Design the link between a ball nut and the hollow ram that it pushes. Lengths run forward from the nut flange's front face.

The nut's body is 50 mm across and 76 mm long; its 80 mm flange has six M8 screws on 65 mm, in two opposite threes at 45° steps; the middle screw of one three lies 22.5° from the switch target, toward the dowel. The ram's 49 mm spigot ends at 89 mm. It has ten M4 threads on a 42 mm circle, and a 5 mm dowel that stands out 6 mm. The threads lie at 30° steps from the dowel, with none at it or opposite. The 32 mm screw runs through into the ram, whose air must escape.

A stop ring, 66/87 mm, is to be met by a face at 84.5 mm. An M6 switch target sits at 78.5 mm, 40 mm from the axis and 42° from the dowel, clockwise seen from the nut. The switches' faces pass 44.5 mm from the axis, sense steel within 2 mm, and may see only the target.

Everything slides in a 90 mm bore, greased. Loads: 30 kN, with peaks of 36 kN and 64 N m. 300 a year.

Turned from C45 from both ends, milled, drilled and blackened. The 50 mm bore is 81 mm deep, which leaves 5 mm ahead of the nut for M4 heads 4 mm high. An 8 mm web follows and pushes the ram; a 49 mm pilot bore, 8 mm deep, centres it.

The ten M4 screws clamp the ram to the web. I estimate that their friction holds 110 N m against the 64, still to be tested. The dowel's slot is radial, so it sets only the angle and can't fight the pilot.

The rear flange is 24 mm thick for M8 threads 17 mm deep. The 88 mm head meets the stop and runs 1 mm clear of the tube. At 44 mm radius it would pass the switches at 0.5 mm and trip them, so a flat at 40 mm takes it out of range and seats the target.

A 4 mm hole between nut and web lets the ram breathe.

CAD program (build123d, mm):

```python
"""Nut housing. Holds the ball nut. Its web pushes the ram; ten screws at 4 N m pull it back, and their friction holds 110 N m against the screw's 64 at peak"""

from math import cos, radians, sin
from build123d import *

STROKE = 100
OVERTRAVEL = 2
EDGE = 0.5
LEAD_IN = 1
SLIP = 0.02
PITCH = {2: 0.4, 2.5: 0.45, 3: 0.5, 4: 0.7, 5: 0.8, 6: 1, 8: 1.25}
CLEAR = {2: 2.4, 2.5: 2.9, 3: 3.4, 4: 4.5, 5: 5.5, 6: 6.6, 8: 9}
ROOT_R = 2
TUBE_L = 430
LIP_T = 6
LIP_GAP = 0.5
FLANGE_T = 20
FLAT_ANGLE = -42
SPLINE_L = 125
PILOT_L = 15
SPLINE_X = TUBE_L + FLANGE_T + PILOT_L - SPLINE_L
LIP_X = SPLINE_X - LIP_GAP - LIP_T
CELL_X, CELL_FOOT_T, CELL_WEB_L, CELL_HEAD_T = -7, 16, 16, 8
CELL_L = CELL_FOOT_T + CELL_WEB_L + CELL_HEAD_T
THRUST_W = 15
THRUST_ROWS = 4
HOLDER_FLOOR_T = 3
HOLDER_X = CELL_X + CELL_L
THRUST_X = HOLDER_X + HOLDER_FLOOR_T
CLAMP_X = THRUST_X + THRUST_ROWS * THRUST_W
CLAMP_T = 10
REAR_STOP_T = 15
FRONT_STOP_T = 10
FRONT_STOP_X = LIP_X - FRONT_STOP_T
NUT_X = CLAMP_X + CLAMP_T + REAR_STOP_T + OVERTRAVEL
NUT_D = 50
NUT_L = 90
NUT_FLANGE_D = 80
NUT_FLANGE_T = 14
NUT_CIRCLE = 65
NUT_TURN = 22.5
NUT_TAP = 17
NUT_SEAT_L = NUT_L - NUT_FLANGE_T + 5
HOUSING_X = NUT_X + NUT_FLANGE_T
HOUSING_WAIST_D, HOUSING_FLANGE_T, HOUSING_WEB_T, HOUSING_PILOT_L = 66, 24, 8, 8
HOUSING_HEAD_D, HOUSING_HEAD_L, HOUSING_NOSE_D = 88, 14, 60
HOUSING_L = NUT_SEAT_L + HOUSING_WEB_T + HOUSING_PILOT_L
HOUSING_STOP = FRONT_STOP_X - STROKE - OVERTRAVEL - HOUSING_X  # the head's face, which meets the front stop
DOG_X = 215.5
DOG_SEAT_H = 40
DOG_TAP = 9.5
VENT_D, VENT_X = 4, HOUSING_X + NUT_SEAT_L - 3  # the hollow ram breathes here, not through the ball nut's wipers
RAM_D = 50
RAM_BORE = 34
RAM_SPIGOT_D = 49
RAM_PIN_D = 5
PIN_SLOT_W = RAM_PIN_D + 2 * SLIP
UP = (Align.CENTER, Align.CENTER, Align.MIN)
DOWN = (Align.CENTER, Align.CENTER, Align.MAX)


def polar(r, angle):
    """A point across the axis, at an angle from the top."""
    return (r * sin(radians(angle)), r * cos(radians(angle)))


def in_ram_wall(angles, turned=0):
    return [polar((RAM_BORE + RAM_D) / 4, a + turned) for a in angles]


NUT_SCREW_ANGLES = [NUT_TURN + side + a for side in (0, 180) for a in (-45, 0, 45)]
NUT_SCREWS = [polar(NUT_CIRCLE / 2, a) for a in NUT_SCREW_ANGLES]
RAM_SCREW_ANGLES = [a for a in range(0, 360, 30) if a % 180]


def front(z):
    """A face that looks along +Z."""
    return Plane.XY.offset(z)


def side(angle, height, z=0):
    """A face on the round of a piece: its normal points outward and its x along the axis."""
    return Plane((*polar(height, angle), z), x_dir=(0, 0, 1), z_dir=(*polar(1, angle), 0))


def on(plane, points=((0, 0),)):
    """Mouths of holes in a face."""
    return [plane.location * Pos(*p) for p in points]


def behind(z, points=((0, 0),)):
    """Mouths of holes in a face that looks along -Z."""
    return [Pos(*p, z) * Rot(180, 0, 0) for p in points]


def turn(*outline, mode=Mode.ADD):
    """Revolves an outline of (diameter, z) about Z."""
    with BuildSketch(Plane.XZ) as half:
        Polygon(*[(d / 2, z) for d, z in outline], align=None)
    revolve(half.sketch, Axis.Z, mode=mode)


def ring(bore, d, z0, z1, edge=0.0, mode=Mode.ADD):
    """A ring or disc with its outer edges broken."""
    outside = [(d - 2 * edge, z0), (d, z0 + edge), (d, z1 - edge), (d - 2 * edge, z1)] if edge else [(d, z0), (d, z1)]
    turn((bore, z0), *outside, (bore, z1), mode=mode)


def bore(mouths, d, depth, lead_in=0.0):
    """Flat-bottomed or through holes."""
    with Locations(*mouths):
        Cylinder(d / 2, depth, align=DOWN, mode=Mode.SUBTRACT)
        if lead_in:
            Cone(d / 2, d / 2 + lead_in, lead_in, align=DOWN, mode=Mode.SUBTRACT)


def drill(mouths, d, depth, edge=0.0):
    """Blind holes that end in the drill's point."""
    bore(mouths, d, depth, edge)
    with Locations(*[m * Pos(0, 0, -depth) for m in mouths]):
        Cone(0, d / 2, 0.3 * d, align=DOWN, mode=Mode.SUBTRACT)


def core_drill(m):
    return round(m - PITCH[m] + 0.01, 1)


def tap(mouths, m, depth):
    """Blind threads, drilled three pitches deeper."""
    drill(mouths, core_drill(m), depth + 3 * PITCH[m])
    bore(mouths, m, depth)


def pin_slot():
    """Radial, and open to the web's bore: its flanks index the ram's dowel, and the spigot alone centres the ram."""
    web = front(HOUSING_L - HOUSING_PILOT_L)
    with BuildSketch(web, mode=Mode.PRIVATE) as slot:
        SlotCenterPoint(polar(RAM_BORE / 2 + LEAD_IN, -FLAT_ANGLE), in_ram_wall([-FLAT_ANGLE])[0], PIN_SLOT_W)
    return slot.sketch


web, dog = HOUSING_L - HOUSING_PILOT_L, DOG_X - HOUSING_X
with BuildPart() as housing:
    ring(RAM_BORE, NUT_FLANGE_D, 0, HOUSING_FLANGE_T, EDGE)
    ring(RAM_BORE, HOUSING_WAIST_D, HOUSING_FLANGE_T, HOUSING_STOP - HOUSING_HEAD_L)
    ring(RAM_BORE, HOUSING_HEAD_D, HOUSING_STOP - HOUSING_HEAD_L, HOUSING_STOP, EDGE)
    ring(RAM_BORE, HOUSING_NOSE_D, NUT_SEAT_L, HOUSING_L, EDGE)
    fillet([e for e in housing.edges().filter_by(GeomType.CIRCLE) if abs(e.radius - HOUSING_WAIST_D / 2) < 1e-3], ROOT_R)
    bore(behind(0), NUT_D, NUT_SEAT_L, LEAD_IN)
    bore(on(front(HOUSING_L)), RAM_SPIGOT_D, HOUSING_PILOT_L, EDGE)
    tap(behind(0, NUT_SCREWS), 8, NUT_TAP)
    bore(on(front(web), in_ram_wall(RAM_SCREW_ANGLES, -FLAT_ANGLE)), CLEAR[4], HOUSING_WEB_T)
    extrude(pin_slot(), -HOUSING_WEB_T, mode=Mode.SUBTRACT)
    with Locations(side(0, DOG_SEAT_H, dog)):
        Box(2 * HOUSING_HEAD_L, HOUSING_HEAD_D, HOUSING_HEAD_L, align=UP, mode=Mode.SUBTRACT)
    tap(on(side(0, DOG_SEAT_H, dog)), 6, DOG_TAP)
    bore(on(side(180, HOUSING_HEAD_D / 2, VENT_X - HOUSING_X)), VENT_D, HOUSING_HEAD_D / 2)

result = housing.part
```
